If the controller fails, a robot's waist may run past its limit at 180°/s, with about 6 J. A soft stop should take most of that before metal meets metal. One part serves both directions; 800 are needed a year.

Datum: the waist axis and the pocket floor, with the angle measured from a fixed rib.
- The rib is 8 mm wide and 11.5 mm high, and runs from 52 mm radius out to the wall at 67.5 mm. Its corners at the wall have 4.5 mm radii.
- Inside, a gear flange of 47.5 mm radius rises 1.5 mm above the floor.
- The waist flange turns 12.5 mm above the floor.
- A Ø12 pin hangs from it at 56 mm radius, over the full height.
- The pin stands 30° from the rib at the working limits, and meets metal at 23°.
- Grease may reach the part.

A sector of rubber astride the rib stops the pin from either side. I have it cut by water jet from 12 mm NBR sheet of 90 Shore A, which resists grease. A knife die would leave hollow edges in rubber so thick and hard, and spoil the narrow notch.

Its flanks stand at ±23.3°, so the pin touches them 0.5° past the working limit. From there to metal it moves 6.3 mm. About 19 mm of rubber lies between flank and rib, so it is squeezed by a third. I estimate that it takes about 5 J, and metal the rest; this is to be tested.

The notch is 7.8 mm wide and grips the 8 mm rib. The outside radius of 67 mm leaves 0.5 mm at the wall, and the top clears the waist flange by 0.5 mm. Wall, gear flange and waist flange shut the piece in, so it needs no glue or screw.

CAD program (build123d, mm):

```python
"""Waist buffer."""

from math import asin, atan2, cos, degrees, hypot, radians, sin, sqrt
from typing import NamedTuple
from build123d import *

UP = (0, 0, 1)


class Holes(NamedTuple):
    """Like holes: their mouths, and the way out of the metal. kind: drill, ream, sink (flat floor), tap or tap through."""
    mouths: list
    out: tuple
    d: float
    depth: float
    kind: str = "drill"


class Gear(NamedTuple):
    """A strain wave unit. Its flange seats on z = 0, the output looks up and the input down."""
    flange_d: float
    flange_t: float
    flange_pcd: float
    flange_screws: int
    body_d: float
    body_depth: float
    out_d: float
    out_z: float
    out_pcd: float
    out_screws: int
    out_thread: float
    in_d: float
    in_depth: float
    in_pcd: float
    shaft_d: float
    bore: float
    out_proud: float
    recess_d: float
    belt_depth: float


class Stop(NamedTuple):
    """A hardened pin, where it stands from its joint's axis, and the degrees from a software limit until it meets metal."""
    d: float
    length: float
    proud: float
    radius: float
    angle: float
    overrun: float

    def sweep(self, length):
        return degrees(length / self.radius)

    @property
    def seated(self):
        return self.length - self.proud

    @property
    def spot(self):
        return polar(self.radius, self.angle)


def polar(radius, angle):
    return radius * cos(radians(angle)), radius * sin(radians(angle))


def bolt_circle(pcd, count, start=0):
    return [polar(pcd / 2, start + 360 * k / count) for k in range(count)]


def paired(*spots):
    return [(side * u, v) for u, v in spots for side in (1, -1)]


def at_z(z, spots):
    return [(u, v, z) for u, v in spots]


TRAVEL = {"J1": (-150, 150), "J2": (-60, 120), "J3": (-110, 120), "J5": (-90, 90), "J6": (-200, 200)}
STOPS = {"J1": Stop(12, 28, 18, 56, 180, 7), "J2": Stop(8, 32, 16, 41, 300, 5.5), "J3": Stop(8, 28, 14, 40, 305, 3.8), "J5": Stop(6, 16, 5, 27, 0, 3)}
STOP_PLAY = 0.5
BUFFER_T = {"J1": 12, "J2": 12, "J3": 8}
BUFFER_LENGTH = {"J2": 22, "J3": 15}
BUFFER_GAP = 0.5
BUFFER_NOSE = 8.5
BUFFER_HEAD = 11
BUFFER_GRIP = 0.2
PITCH = {2: 0.4, 2.5: 0.45, 3: 0.5, 4: 0.7, 5: 0.8, 6: 1, 8: 1.25}
CLEAR = {2: 2.4, 2.5: 2.9, 3: 3.4, 4: 4.5, 5: 5.5, 6: 6.6, 8: 9}
RING_T = 1.5  # hard steel rings spread the load of the gears' screw heads
HOLLOW_20 = Gear(95, 8, 84, 12, 74, 25.5, 62, 19, 46, 8, 4, 34, 31.5, 27.5, 26, 21, 1, 31, 32)
GEAR_20 = HOLLOW_20._replace(body_depth=22, in_d=10, in_depth=35.5, in_pcd=0, shaft_d=10, bore=0, belt_depth=31.5)
GEAR_17 = Gear(84, 7, 74, 12, 64, 26, 54, 20, 40, 12, 3, 8, 39.5, 0, 8, 0, 1, 29, 35.5)
GEAR_11 = Gear(56, 5, 49, 6, 41, 4, 26, 14.5, 19, 6, 3, 5, 17.5, 0, 5, 0, 3, 10, 13.4)
RELIEF_ANGLE, RELIEF_LENGTH = 35, 12  # surplus grease leaves J1 by a relief valve, away from belt and board, and drops into a cup
DRIP_AT = polar(HOLLOW_20.body_d / 2 + RELIEF_LENGTH, RELIEF_ANGLE)
MOTOR_PILOT = 30
MOTOR_PCD = 46
SMALL_PILOT = 20
SMALL_PCD = 28
MOTOR_PLATE, MOTOR_SLOTS = (66, 42, 4), paired((27, 10), (27, -10))
SMALL_PLATE, SMALL_SLOTS = (46, 27, 2), paired((18.5, 0))
MOTOR_SCREWS, SMALL_SCREWS = bolt_circle(MOTOR_PCD, 2, 45), bolt_circle(SMALL_PCD, 2, 135)
BASE_R = 75.5
BASE_WELL_R = 67.5
PANEL_HALF, PANEL_LOW, PANEL_TOP, PANEL_T, SHEET_T = 58, 24, 142, 3, 2
PANEL_SCREWS = paired((53.5, 36), (53.5, 83), (53.5, 130))
BOTTOM_SCREWS = paired(polar(73.5, -50), (68, 60), (45, 137))
BRACKET_SCREWS = paired((53, 15), (47, 102))
BRACKET_OUTLINE = [(37, 12, 3), (57, 12, 3), (57, 88, 3), (*BRACKET_SCREWS[2], 5), (37, 88, 3)]  # a strip on each side of the J1 motor
BRACKET_SLOTS, BRACKET_TIES = (38.5, 47, 55.5), (44, 64, 84)  # three rows of three tie slots
SOCKETS = {"CN1": (31, 52), "CN2": (-4, 52)}
SOCKET_D = 24
SOCKET_SCREWS = paired((12, 12), (12, -12))
AIR_INLET = (-40, 53)
AIR_EARS = [(11.5, 10), (11.5, -10)]
BATTERY_Z, BATTERY_LID, BATTERY_SCREWS = 104, (84, 60), paired((37, 0))
HOLDER = (58, 48, 17)
HOLDER_SCREWS = [(0, 7.5), (0, -7.5)]
STOP_RIB_R = 52
STOP_RIB_W = 8
BARREL_HALF = 41
SHOULDER_LID = (64, 60)
LID_SCREWS = paired((27, 22), (27, -22))
CHEEK_IN = 43
TIE_SCREWS = paired((28, 0))
BRIDGE, BRIDGE_SLOTS, TIE_SLOT = (66, 12), (7, 14, 21.5), (3, 6)  # the trunk is tied in the middle, a motor's branch on each side
GROOVE_DEPTH = {axis: STOPS[axis].proud + STOP_PLAY - (CHEEK_IN - BARREL_HALF) for axis in ("J2", "J3")}
CUP_SCREWS = bolt_circle(12.5, 6)
CUP_BOSS_D = 17.5


def flange_spots(gear):
    return bolt_circle(gear.flange_pcd, gear.flange_screws, 15)


def output_spots(gear):
    return bolt_circle(gear.out_pcd, gear.out_screws)


def shifted(spots, by):
    return [(u + by[0], v + by[1]) for u, v in spots]


def stop_ends(joint, spare):
    """The angles that a stop pin runs between, with degrees to spare. At J2 and J3 the groove moves, elsewhere the pin."""
    low, high = sorted(STOPS[joint].angle + (-angle if joint in GROOVE_DEPTH else angle) for angle in TRAVEL[joint])
    return low - spare, high + spare


def buffer_angles(joint):
    """Where the pin stands as it touches a buffer."""
    return stop_ends(joint, STOPS[joint].sweep(BUFFER_GAP))


def cut_holes(*sets):
    for holes in sets:
        with Locations(*[Plane(mouth, z_dir=holes.out) for mouth in holes.mouths]):
            sunk = (Align.CENTER, Align.CENTER, Align.MAX)
            Cylinder(holes.d / 2, holes.depth, align=sunk, mode=Mode.SUBTRACT)
            if holes.kind == "tap":  # the tap drill goes on under the thread
                Cylinder((holes.d - PITCH[holes.d]) / 2, holes.depth + 2 * PITCH[holes.d], align=sunk, mode=Mode.SUBTRACT)


def spans(circles):
    """The tangents from each circle (u, v, radius) to the next, anticlockwise; a negative radius is a hollow."""
    lines = []
    for (u0, v0, r0), (u1, v1, r1) in zip(circles, circles[1:] + circles[:1]):
        length = sqrt(max(round(hypot(u1 - u0, v1 - v0) ** 2 - (r0 - r1) ** 2, 6), 0))
        out = atan2(v1 - v0, u1 - u0) - atan2(length, r0 - r1)
        lines.append((Vector(u0 + r0 * cos(out), v0 + r0 * sin(out)), Vector(u1 + r1 * cos(out), v1 + r1 * sin(out)), Vector(-sin(out), cos(out))))
    return lines


def wrapped(circles, inset=0):
    """The outline that a band takes round circles."""
    lines = spans([(u, v, r - inset) for u, v, r in circles])
    with BuildSketch() as outline:
        with BuildLine():
            for (start, end, way), (onward, _, _) in zip(lines, lines[1:] + lines[:1]):
                if (end - start).length > 0.01:
                    Line(start, end)
                if (onward - end).length > 0.01:
                    TangentArc(end, onward, tangent=way)
        make_face()
    return outline.sketch


def window(u0, u1, v0, v1, corner=0):
    with BuildSketch() as outline:
        with Locations(((u0 + u1) / 2, (v0 + v1) / 2)):
            Rectangle(u1 - u0, v1 - v0)
        if corner:
            fillet(outline.vertices(), corner)
    return outline.sketch


def disc(d, u=0, v=0):
    with BuildSketch() as outline:
        with Locations((u, v)):
            Circle(d / 2)
    return outline.sketch


def upright(outline, z0, z1, draft=0):
    """An x-y outline, drawn from z0 to z1."""
    with BuildPart() as prism:
        with BuildSketch(Plane.XY.offset(z0)):
            add(outline)
        extrude(amount=z1 - z0, taper=draft)
    return prism.part


def arc_slot(radius, low, high, width):
    with BuildSketch() as slot:
        with BuildLine():
            outer, inner = CenterArc((0, 0), radius + width / 2, low, high - low), CenterArc((0, 0), radius - width / 2, low, high - low)
            TangentArc(outer @ 1, inner @ 1, tangent=outer % 1)
            TangentArc(outer @ 0, inner @ 0, tangent=-(outer % 0))
        make_face()
    return slot.sketch


def keyhole(joint, width, head, start=0, side=1):
    """An arc that runs on from the pin, and ends in the round head that locks a buffer in."""
    stop = STOPS[joint]
    finish = start + side * stop.sweep(stop.d / 2 + BUFFER_LENGTH[joint] - BUFFER_HEAD / 2)
    with BuildSketch() as outline:
        add(arc_slot(stop.radius, *sorted((start, finish)), width))
        add(disc(head, *polar(stop.radius, finish)))
    return outline.sketch


def ring_size(pcd, thread):
    """Outside and bore of the steel ring under a circle of screws."""
    return pcd + 2.5 * thread, pcd - 2.5 * thread


def bottom_outline(inset=0):
    return wrapped([(0, 0, 78), (60, 130, 11), (-60, 130, 11)], inset)


def stop_sector(angle, inner, grow=0):
    """What the J1 pin leaves free when it comes to this angle from either side."""
    spread = angle - degrees(asin(STOPS["J1"].d / 2 / STOPS["J1"].radius))
    apex = (-grow / sin(radians(spread)), 0)
    with BuildSketch() as sector:
        Polygon(apex, *shifted([polar(100, side * spread) for side in (-1, 1)], apex), align=None)
        Circle(inner - grow, mode=Mode.SUBTRACT)
    return sector.sketch


def round_the_rib(play=0, grip=0):
    """The pocket round the rib. Play keeps the outline off the wall and the rib's end; grip narrows the notch."""
    half = (STOP_RIB_W - grip) / 2
    with BuildSketch() as plan:
        Circle(BASE_WELL_R - play)
        add(window(STOP_RIB_R - play, BASE_R, -half, half, 2), mode=Mode.SUBTRACT)
        fillet(plan.vertices().group_by(Axis.X)[-1], 4.5)
    return plan.sketch


def flat(outline, *cuts):
    """A blank; each cut is an outline, or a diameter with its places."""
    with BuildSketch() as blank:
        add(outline)
        for cut in cuts:
            if isinstance(cut, tuple):
                with Locations(*cut[1]):
                    Circle(cut[0] / 2, mode=Mode.SUBTRACT)
            else:
                add(cut, mode=Mode.SUBTRACT)
    return blank.sketch


def centred(width, height, corner, at=(0, 0)):
    return window(at[0] - width / 2, at[0] + width / 2, at[1] - height / 2, at[1] + height / 2, corner)


def slots(spots, width, length):
    with BuildSketch() as cuts:
        with Locations(*spots):
            SlotOverall(length, width, rotation=90)
    return cuts.sketch


SOCKET_HOLES = [spot for at in SOCKETS.values() for spot in shifted(SOCKET_SCREWS, at)]
PANEL_THREADS = {"air inlet": shifted(AIR_EARS, AIR_INLET), "battery lid": shifted(BATTERY_SCREWS, (0, BATTERY_Z))}
AIR_BLOCK = (10, 33, 2)
KEYED_BUFFERS = {"arm buffer": "J2", "elbow buffer": "J3"}
SCREW_RINGS = {"large output ring": (GEAR_20.out_pcd, GEAR_20.out_thread, output_spots(GEAR_20)), "elbow output ring": (GEAR_17.out_pcd, GEAR_17.out_thread, output_spots(GEAR_17)),
               "wrist gear ring": (GEAR_11.flange_pcd, 3, flange_spots(GEAR_11))}


def blanks(name):
    """The outline of a piece cut from sheet, its thickness, and the threads, if any, that are tapped in it afterwards."""
    if name == "motor plate":
        return flat(centred(*MOTOR_PLATE[:2], 3), (MOTOR_PILOT + 0.4, [(0, 0)]), slots(MOTOR_SLOTS, CLEAR[4], 8)), MOTOR_PLATE[2], (4, MOTOR_SCREWS)
    if name == "wrist motor plate":
        return flat(centred(*SMALL_PLATE[:2], 4), (SMALL_PILOT + 0.4, [(0, 0)]), (CLEAR[2.5], SMALL_SCREWS), slots(SMALL_SLOTS, CLEAR[3], 6)), SMALL_PLATE[2], None
    if name == "connector panel":
        cuts = (CLEAR[3], PANEL_SCREWS + SOCKET_HOLES), (SOCKET_D + 0.4, list(SOCKETS.values())), centred(AIR_BLOCK[0] + 1, AIR_BLOCK[1] + 1, 2, AIR_INLET), centred(HOLDER[0] + 4, HOLDER[1] + 4, 2, (0, BATTERY_Z))
        return flat(window(-PANEL_HALF, PANEL_HALF, PANEL_LOW, PANEL_TOP, 4), *cuts), PANEL_T, (3, sum(PANEL_THREADS.values(), []))
    if name == "cup ring":
        return flat(disc(CUP_BOSS_D), (CLEAR[2] - 0.2, CUP_SCREWS)), RING_T, None
    if name in SCREW_RINGS:
        pcd, thread, spots = SCREW_RINGS[name]
        return flat(*(disc(d) for d in ring_size(pcd, thread)), (CLEAR[thread], spots)), RING_T, None
    if name == "bottom plate":
        return flat(bottom_outline(0.5), (CLEAR[3], BOTTOM_SCREWS)), SHEET_T, None
    if name == "battery lid":
        return flat(centred(*BATTERY_LID, 4), (CLEAR[3], BATTERY_SCREWS + HOLDER_SCREWS)), SHEET_T, None
    if name == "shoulder lid":
        return flat(centred(*SHOULDER_LID, 5), (CLEAR[3], LID_SCREWS)), SHEET_T, None
    if name == "waist buffer":  # it is shut in by the well's wall, the gear's flange and the waist flange
        return round_the_rib(STOP_PLAY, BUFFER_GRIP) & stop_sector(buffer_angles("J1")[0], HOLLOW_20.flange_d / 2), BUFFER_T["J1"], None
    if name in KEYED_BUFFERS:
        joint = KEYED_BUFFERS[name]
        pin = STOPS[joint]
        return flat(keyhole(joint, BUFFER_NOSE, BUFFER_HEAD + BUFFER_GRIP), window(0, 2 * pin.radius, -pin.d, pin.d / 2)), BUFFER_T[joint], None
    if name == "harness bracket":
        ties = slots([(x, y) for x in BRACKET_SLOTS for y in BRACKET_TIES], *TIE_SLOT)
        return flat(wrapped(BRACKET_OUTLINE), (CLEAR[3], [*BRACKET_SCREWS[::2], DRIP_AT]), ties), SHEET_T, None
    return flat(centred(*BRIDGE, 3), (CLEAR[3], TIE_SCREWS), slots(paired(*((x, 0) for x in BRIDGE_SLOTS)), *TIE_SLOT)), SHEET_T, None


name = "waist buffer"

outline, thickness, threads = blanks(name)
with BuildPart() as piece:
    add(upright(outline, 0, thickness))
    if threads:
        cut_holes(Holes(at_z(thickness, threads[1]), UP, threads[0], thickness))

result = piece.part
```
